A robot's upper arm is an aluminium tube, 86 mm outside, and each end needs a part that joins it to a joint housing. The housing's face is z = 0. It has an 88 mm recess, 8.2 deep, and ten M4 threads on a 102 circle, in two fans of five at 27.5° steps centred on 90° and 270°. An M4 lock screw from the housing bears on this part at z = -4, 180°. The tube ends at z = 8; it is bored 80.8 mm for a depth of 29 and has a 4 mm dowel hole at z = 22, 0°. The joint can put 215 N m of bending into the connection. Wires pass through the middle. Both ends together make 6,000 a year.

Everything but the holes is round, and pilot and plug must share one axis, or the joint axes at the tube's two ends won't line up. So it is turned from 6061.

A 28 mm long plug is glued into the tube with a 0.06 mm film all round. Under 215 N m the glue's peak shear is 215,000 / (π × 40.3² × 28) = 1.5 MPa, which is low for a structural adhesive. The dowel sets the angle while the glue is wet.

The 87.9 mm pilot centres the part in the housing. The plate is 115 mm across and 5 mm thick, and its screws come from the tube's side. Their 7 mm heads clear the neck by 1.5 mm, and the neck slopes into the tube's diameter. A shallow hole in the pilot receives the lock screw. The middle is bored to about 75.7 mm, which saves weight and lets the wires through.

The part in FreeCAD (millimetres):

```python
"""Tube flange."""

import math
import FreeCAD as App
import Part
from FreeCAD import Vector

PILOT_PLAY = 0.1  # between joints
BOND = 0.06  # thickness of the glue film, on each side
LEAD = 0.4  # lead-in chamfer
CLEAR = {2: 2.4, 2.5: 2.9, 3: 3.4, 4: 4.5, 5: 5.5, 6: 6.6}


class Large:
    """Axes 1 to 3."""
    port_r = 57.5
    screw, port_pcd, port_fan = 4, 102, (-55, -27.5, 0, 27.5, 55)
    pilot_d, pilot_h = 88, 7.5
    lock_z, lock_in = 4, 3

    def __init__(j):
        j.port_angles = [side + a for side in (90, 270) for a in j.port_fan]


LARGE = Large()
UPPER_D, UPPER_FLANGE_T, UPPER_COLLAR = 86, 5, 8
PLUG_L = 28
UPPER_SEAT = 80.8
TUBE_DOWEL = (4, 8)  # clocks a plug in its tube, so that axes 2, 3 and 4 are parallel


def polar(r, angle):
    return r * math.cos(math.radians(angle)), r * math.sin(math.radians(angle))


def on_circle(d, angles):
    return [polar(d / 2, a) for a in angles]


def corners(profile):
    """Points in the XZ plane of a turned profile that is given as (diameter, z) or (diameter, z, chamfer)."""
    points, out = [Vector(p[0] / 2, 0, p[1]) for p in profile], []
    for k, (p, given) in enumerate(zip(points, profile)):
        beside = (points[k - 1], points[(k + 1) % len(points)])
        out += [p + (q - p).normalize() * given[2] for q in beside] if len(given) > 2 else [p]
    return out


def turned(profile, holes):
    points = corners(profile)
    section = Part.Face(Part.makePolygon(points + points[:1]))
    piece = section.revolve(Vector(0, 0, 0), Vector(0, 0, 1), 360)
    return piece.cut(holes)


def port_points(j):
    return on_circle(j.port_pcd, j.port_angles)


def lock_seat(j, z):
    """Where the housing's lock screw bottoms in a pilot that stands under the level z."""
    return Part.makeCylinder((j.screw + 0.1) / 2, j.lock_in, Vector(-j.pilot_d / 2, 0, z - j.lock_z), Vector(1, 0, 0))


def dowel_hole(d, z):
    return Part.makeCylinder(TUBE_DOWEL[0] / 2, 6, Vector(d / 2, 0, z), Vector(-1, 0, 0))


def tube_flange_profile():
    j, plug, top = LARGE, UPPER_SEAT - 2 * BOND, UPPER_COLLAR + PLUG_L
    return [(plug - 5, -j.pilot_h, 1), (j.pilot_d - PILOT_PLAY, -j.pilot_h, LEAD), (j.pilot_d - PILOT_PLAY, 0), (2 * j.port_r, 0, 0.3), (2 * j.port_r, UPPER_FLANGE_T, 1),
            (UPPER_D + 6, UPPER_FLANGE_T), (UPPER_D + 2, UPPER_FLANGE_T + 1), (UPPER_D, UPPER_COLLAR), (plug, UPPER_COLLAR), (plug, top, 0.8), (plug - 5, top, 0.5)]


screws = [Part.makeCylinder(CLEAR[LARGE.screw] / 2, UPPER_FLANGE_T, Vector(x, y, 0)) for x, y in port_points(LARGE)]
TUBE_FLANGE_HOLES = screws + [lock_seat(LARGE, 0), dowel_hole(UPPER_SEAT, UPPER_COLLAR + PLUG_L / 2)]

result = turned(tube_flange_profile(), TUBE_FLANGE_HOLES)
Part.show(result)
```
